Behind the suction mouth of a robot vacuum's roller guard, a soft lip should close most of the gap to the floor, so that air enters from the front and grit is not thrown out behind. It goes on a flat land on the guard's underside, 167 mm long and 4 mm from front to back, which runs 3 mm above a hard floor. The robot travels at 0.3 m/s over tiles, joints and carpet edges, and 200,000 lips are needed each year.

A plain strip does this job, so I cut it from natural rubber sheet with a rule die and need no mould. Rubber gives at a tile joint or carpet edge and springs back.

The sheet is 2.5 mm thick. Bonded flat to the land, it leaves 0.5 mm above a hard floor. The strip therefore does not drag or wear there, while the open height behind the mouth falls from 3 mm to 0.5 mm, a sixth of what it was.

The width is 4 mm, so the whole land serves as bonding area and the lip's edges finish flush with it. The length is 165 mm, just short of the land, so that a strip laid by hand need not overhang at the ends. Its rectangular outline lets strips be cut side by side with little waste.

CAD program (CadQuery, mm):

```python
"""Guard lip."""

import cadquery as cq

GUARD_MOUTH = 84

LIP = (2 * GUARD_MOUTH - 3, 4, 2.5)

result = cq.Workplane("XY").box(*LIP, centered=(True, False, False))
```
